A motor's rear shaft carries a ring magnet whose angle is read by a sensor 6.2 mm off the axis. This part holds the magnet on the shaft. The shaft is 3 across, with a flat that leaves 2.7. From its end as datum, a screwdriver slot is cut 1.2 deep and must stay reachable, and the face of a brake hub lies at 10.85. The magnet is 8 across, 4 in bore and 4 long, and belongs flush with the shaft's end. For service, a brake disc with a 9.06 square hole must slide off over everything. It turns at 3,200 rpm with no load but its own inertia; 800 a year.

I turn it from brass C360, which cuts cleanly in thin walls and adds no iron beside the magnet.

It is 10.85 long, so it butts on the brake hub, and that sets the magnet's height without a gauge. The magnet's spigot is 3.94 across and 4 long. Round a bore of 3.03 its wall is only 0.45, enough for a bonded ring without load. Behind it the body steps up to 7.6, which gives the magnet a shoulder and stays under its 8 mm. The disc's square hole then passes both, with 0.5 a side at the magnet.

Seat and bore are cut in one chucking, so the magnet runs true. The bore goes right through and leaves the screwdriver slot open. Both joints are bonded, and the magnet's angle can be calibrated afterwards, so the bore needs no flat.

The part in CadQuery (millimetres):

```python
"""Magnet holder."""

import cadquery as cq

SEAM = 0.3
MOUTH = 0.2
BOND_GAP = 0.03
ROTOR_SHAFT = 3
REAR_SHAFT_L = 15.6
BRAKE_HUB_L = 4.75
MAGNET_BORE = 4
MAGNET_H = 4
HOLDER_D = 7.6
HOLDER_L = REAR_SHAFT_L - BRAKE_HUB_L  # it butts on the brake's hub

holder = (
    cq.Workplane("XY")
    .circle((MAGNET_BORE - 2 * BOND_GAP) / 2)
    .extrude(MAGNET_H)
    .faces(">Z")
    .workplane()
    .circle(HOLDER_D / 2)
    .extrude(HOLDER_L - MAGNET_H)
    .faces("<Z or >Z")
    .edges()
    .chamfer(MOUTH)
    .faces(">Z")
    .workplane()
    .hole(ROTOR_SHAFT + BOND_GAP)
    .faces(">Z")
    .edges(cq.selectors.RadiusNthSelector(0))
    .chamfer(SEAM)
)

result = holder
```
